Two motors in a robot hand each work a joint both ways with a pair of cords, one winding on as the other pays out. Design the pulley that sits on the motor's shaft; both motors use it.
- Shaft: 25-tooth spline, 4.9 mm over the teeth and 4.4 mm at the root, 3.7 mm long, with an M2.5 thread in its end. The screw's head is 5.8 mm across and 1.4 mm high.
- Cords: 0.8 mm braided polyethylene, whose knots are 2.6 mm across. They must not slip or be cut.
- Torque: 0.35 Nm steady and 1.0 Nm stalled from the larger joint's motor, 0.2 Nm and 0.6 Nm from the other. The larger joint needs at least 75 N of steady cord pull.
- The larger joint takes up 25 mm of cord over its range, and the pulley must stay within one turn.
- Height above the spline's foot, screw heads included: 11 mm.
- Another pulley's rim passes 9 mm from the shaft's axis.
- Volume: 120 a year.

Pull and travel settle the radius. At 4.5 mm to the cord's middle, 0.35 Nm gives 78 N, and 25 mm of cord is 318° of turn. A smaller drum would soon pass one turn, and a larger one would miss the pull.

It is turned from 6061. Each cord has its own groove, 2 mm wide, so a working turn and a dead turn lie side by side. The dead turn takes up part of the pull by friction before it reaches the knot. The flanges are 15 mm across, clear of the neighbour.

The 3.4 mm top flange holds the ends. Each cord comes up through a 1.2 mm eye to a knot pocket 2.8 mm wide and 2.2 mm deep. Its tail lies in a shallow recess under an M2 screw's head. The knots stand 0.4 mm out of their pockets, below the tops of the screw heads, so the whole stays at 8.6 mm plus 1.4 mm. The spline is broached right through, and tumbling takes the edge off the eyes and off the slots that they cut in the drum.

The lower cord crosses the upper groove on its way to its knot. Both eyes therefore sit 3.9 mm from the axis, while the middles of their pockets are at 4.5 mm. The crossing cord lies flush in the drum, with 0.8 mm of wall left to the spline. With the eyes at 4.5 mm too, it would stand 0.6 mm out of the drum. The upper cord would ride over it and chafe it, and where it leaves the pulley at that spot its pull would fall to 69 N, short of the 75 N.

The part in OpenSCAD (millimetres):

```openscad
// Flexion pulley.

$fn = 96;
eps = 0.01;

SIDES = [-1, 1];
TENDON_D = 0.8;
TENDON_EYE = 1.2;
EYE_R = 3.9;  // from the axis; the lower tendon crosses the upper groove flush with the drum
KNOT_SEAT = 2.8;
KNOT_DEPTH = 2.2;
// 25T servo spline
SPLINE_D = 4.9;
SPLINE_ROOT = 4.4;
SPLINE_TEETH = 25;
SPLINE_PLAY = 0.01;
// a groove takes the working turn and a dead one
PULLEY_RIM = 0.6;
GROOVE_W = 2;
PULLEY_FLANGE = 3.4;
PULLEY_EDGE = 0.1;
CLAMP_D = 2;
CLAMP_R = 5.2;
CLAMP_DRILLED = 4.9;
// the recess under a clamp screw's head, in which a tail is squeezed to half, and the lane to it from the knot
TAIL_D = 3.7;
TAIL_DEPTH = 0.4;
TAIL_LANE = 2.5;

radius = 4.5;
flange = 15;  // diameter
grooves = 2;
knot_r = 4.5;
knot_turn = 43;
thick = grooves * (GROOVE_W + PULLEY_RIM) + PULLEY_FLANGE;
root = radius - TENDON_D / 2;

function polar(r, degrees) = [r * cos(degrees), r * sin(degrees)];

function spline_points(play = 0) = [
    for (k = [0 : 2 * SPLINE_TEETH - 1])
        polar((k % 2 == 1 ? SPLINE_ROOT : SPLINE_D) / 2 + play, 180 * k / SPLINE_TEETH)
];

function groove_z(groove) = PULLEY_RIM + GROOVE_W / 2 + groove * (GROOVE_W + PULLEY_RIM);

// A round hole down from the top face.
module drill(at, d, depth) {
    translate([at[0], at[1], thick - depth])
        cylinder(d = d, h = depth + eps);
}

// The flanges and the drum, turned about z.
module body() {
    r = flange / 2;
    rotate_extrude()
        difference() {
            polygon([
                [0, 0], [r - PULLEY_EDGE, 0], [r, PULLEY_EDGE],
                [r, thick - PULLEY_EDGE], [r - PULLEY_EDGE, thick], [0, thick]
            ]);
            for (groove = [0 : grooves - 1])
                translate([root, groove_z(groove) - GROOVE_W / 2])
                    square([flange, GROOVE_W]);
        }
}

// Each tendon comes up from its groove by an eye, is knotted in a pocket over it,
// and its tail is wound in the recess under a clamp screw's head.
module tendon_end(side) {
    clamp = [0, side * CLAMP_R];
    knot = polar(knot_r, side * knot_turn);

    drill(clamp, CLAMP_D, PULLEY_FLANGE + eps);
    drill(clamp, 0.8 * CLAMP_D, CLAMP_DRILLED);
    drill(clamp, TAIL_D, TAIL_DEPTH);
    hull() {
        drill(clamp, TAIL_LANE, TAIL_DEPTH);
        drill(knot, TAIL_LANE, TAIL_DEPTH);
    }

    // the eye lies nearer the axis than the middle of its pocket
    drill(knot, KNOT_SEAT, KNOT_DEPTH);
    drill(polar(EYE_R, side * knot_turn), TENDON_EYE, thick + eps);
}

difference() {
    body();

    // 25T servo spline
    translate([0, 0, -eps])
        linear_extrude(thick + 2 * eps)
            polygon(spline_points(SPLINE_PLAY));

    for (side = SIDES)
        tendon_end(side);
}
```
